The hood of a feeding cell needs a cover over its top and down its back, removable for service.

Datum: x from the cell's middle, y back from the hood's front, z above the floor.

- Outside: 1,062 mm wide, top at z 2,000, back at y 684. The hood's front corners are rounded to 25 mm. Its rear top corner is cut off by 47 mm at 45 degrees; the side sheets' edges follow top, cut and back 1.5 mm further in.
- Screws, 4.8 mm: top beams at x 0 and ±450, y 105 and 535; uprights at x ±504.5, z 1,300 and 1,850; lid hinges at x ±308 and ±352, z 1,186, into a beam from z 1,165 to 1,215.
- Below z 1,203 the side sheets run on to the rear, outside x ±529.5.
- Cameras at x ±260, y 343 need a hand's access. Their covers screw on at the corners of a 320 mm square, with 4.8 mm screws.
- 22 mm fittings: signal light at x 0, y 65; stop button at x 420, z 1,560.
- Lid buffers, 4.2 mm screws: x ±450, z 1,480.

Top and back can be one sheet, which saves a seam and its screws. I use 1.5 mm DC01, laser-cut with every opening in the flat, then folded twice by 45 degrees to follow the side sheets' cut corners. The front corners are rounded to 25 mm.

The back runs down to z 1,165, so that the lid's hinge screws clamp it to the beam behind. Two narrow notches let the side sheets pass to the rear with 1 mm of play.

Over each camera is a 300 mm square opening, wide enough for a hand and a key. It leaves a 10 mm land inside the cover's screws. Holes for screws into the frame are 5.5 mm, which leaves a 4.8 mm screw only 0.35 mm each way. A welded frame of this size is easily 1 mm out, so its 3.8 mm pilot holes must be drilled after welding, through the roof's own holes. Those that hold the covers and buffers are pilot holes, in which the screws cut their thread.

The part in FreeCAD (millimetres):

```python
"""Roof, from the cell's middle: y 0 lies 515 mm behind the hood's front, and z 0 is the top face, 2,000 mm above the floor."""

import math
import FreeCAD as App
import Part
from FreeCAD import Vector

CLEAR = {3: 3.4, 4: 4.5, 5: 5.5, 6: 6.6, 8: 9}
PILOT = {2.9: 2.3, 4.2: 3.3, 4.8: 3.8}  # for ISO 7049 tapping screws in steel of 1.5 to 2
HALF_W, HALF_D, HEIGHT = 531, 515, 2000
SKIN = 1.5
CORNER_R = 25
WALL_Y = 66
COLUMN_Y = 169
HOOD_CHAMFER = 47
INNER_W = HALF_W - SKIN
UPRIGHT = (50, 100)
UPRIGHT_X = INNER_W - UPRIGHT[0] / 2
COLUMN_BEAM = 50
COLUMN_BEAM_Z = (1190, 1715)
ROOF_BEAM_Y = (-410, 20)
ROOF_SCREW_X, ROOF_SCREW_Z = (-450, 0, 450), (1300, 1850)
LIGHT_AT = (260, -172)
HATCH, HATCH_LAP = 300, 20
TOWER_Y = -450
REAR_STOP = (420, 1560)
HINGE_OFF = 7
HINGE_HOLES = 44
HINGE_FIXED_HOLE = 23
LID_AXIS_Z = 1209
LID_SLOPE = 10
LID_HINGE_X = 330
LID_BUFFER = (450, 1480)
X, Y, Z = Vector(1, 0, 0), Vector(0, 1, 0), Vector(0, 0, 1)
SIDES = (-1, 1)


def corners(width, length, x=0, y=0):
    return [(x + i * width / 2, y + j * length / 2) for i in SIDES for j in SIDES]


def tan(degrees):
    return math.tan(math.radians(degrees))


def cos(degrees):
    return math.cos(math.radians(degrees))


def outline(points):
    """A face through (point, radius) pairs; a radius above 0 rounds that corner."""
    bends = []
    for k, (point, radius) in enumerate(points):
        if not radius:
            bends.append((point, None, point))
            continue
        a = (points[k - 1][0] - point).normalize()
        b = (points[(k + 1) % len(points)][0] - point).normalize()
        half = a.getAngle(b) / 2
        reach = radius / math.tan(half)
        middle = point + (a + b).normalize() * (radius / math.sin(half) - radius)
        bends.append((point + a * reach, middle, point + b * reach))
    edges = []
    for k, (start, middle, end) in enumerate(bends):
        edges.append(Part.LineSegment(bends[k - 1][2], start).toShape())
        if middle:
            edges.append(Part.Arc(start, middle, end).toShape())
    return Part.Face(Part.Wire(edges))


def oblong(width, length, radius=0, x=0, y=0, z=0):
    return [(Vector(x + i * width / 2, y + j * length / 2, z), radius) for i, j in ((-1, -1), (1, -1), (1, 1), (-1, 1))]


def block(x0, x1, y0, y1, z0, z1):
    return Part.makeBox(abs(x1 - x0), abs(y1 - y0), abs(z1 - z0), Vector(min(x0, x1), min(y0, y1), min(z0, z1)))


def folded(path, t, low, high):
    """Sheet of thickness t to the left of a path of (y, z), bent to the left with inside radii of one thickness."""
    path = [Vector(low, y, z) for y, z in path]
    ways = [(b - a).normalize() for a, b in zip(path, path[1:])]
    near, far = [], []
    for k, point in enumerate(path):
        a, b = ways[max(k - 1, 0)], ways[min(k, len(ways) - 1)]
        other = point + X.cross(a + b) * (t / (1 + a.dot(b)))
        bend = 0 < k < len(ways)
        near.append((point, 2 * t if bend else 0))
        far.append((other, t if bend else 0))
    return outline(near + far[::-1]).extrude(X * (high - low))


def drill(places, diameter, depth, up=Z):
    return [Part.makeCylinder(diameter / 2, depth, place, up * -1) for place in places]


HATCH_SCREWS = corners(HATCH + HATCH_LAP, HATCH + HATCH_LAP)
HINGE_ROWS = [j * HINGE_HOLES / 2 for j in SIDES]
LID_SCREW_X = [i * LID_HINGE_X + row for i in SIDES for row in HINGE_ROWS]


def lid_seat(y):
    """Height above the floor of the side sheets' sloping edge, on which the lid lies."""
    return LID_AXIS_Z - HINGE_OFF / cos(LID_SLOPE) - (y - COLUMN_Y - HINGE_OFF) * tan(LID_SLOPE)


low = COLUMN_BEAM_Z[0] - COLUMN_BEAM / 2 - HEIGHT
roof = folded([(COLUMN_Y, low), (COLUMN_Y, -HOOD_CHAMFER), (COLUMN_Y - HOOD_CHAMFER, 0), (-HALF_D, 0)], SKIN, -HALF_W, HALF_W)
front = [e for e in roof.Edges if abs(e.CenterOfMass.y + HALF_D) < 0.01 and abs(e.Length - SKIN) < 0.01]
roof = roof.makeFillet(CORNER_R, front)

cuts = []
for i in SIDES:
    cuts.append(block(i * (INNER_W - 1), i * HALF_W, WALL_Y, COLUMN_Y, low, lid_seat(COLUMN_Y) + 1 - HEIGHT))
cuts += drill([Vector(x, y, 0) for x in ROOF_SCREW_X for y in ROOF_BEAM_Y], CLEAR[5], SKIN)
back = [(i * UPRIGHT_X, z) for i in SIDES for z in ROOF_SCREW_Z] + [(x, LID_AXIS_Z - HINGE_FIXED_HOLE) for x in LID_SCREW_X]
cuts += drill([Vector(x, COLUMN_Y, z - HEIGHT) for x, z in back], CLEAR[5], SKIN, Y)
cuts += drill([Vector(0, TOWER_Y, 0)], 22.5, SKIN)
cuts += drill([Vector(REAR_STOP[0], COLUMN_Y, REAR_STOP[1] - HEIGHT)], 22.5, SKIN, Y)
for i in SIDES:
    cuts += drill([Vector(i * LID_BUFFER[0], COLUMN_Y, LID_BUFFER[1] - HEIGHT)], PILOT[4.2], SKIN, Y)
    cuts.append(outline(oblong(HATCH, HATCH, 10, i * LIGHT_AT[0], LIGHT_AT[1], -SKIN)).extrude(Z * SKIN))
    cuts += drill([Vector(i * LIGHT_AT[0] + u, LIGHT_AT[1] + v, 0) for u, v in HATCH_SCREWS], PILOT[4.8], SKIN)

result = roof.cut(cuts).removeSplitter()
Part.show(result)
```
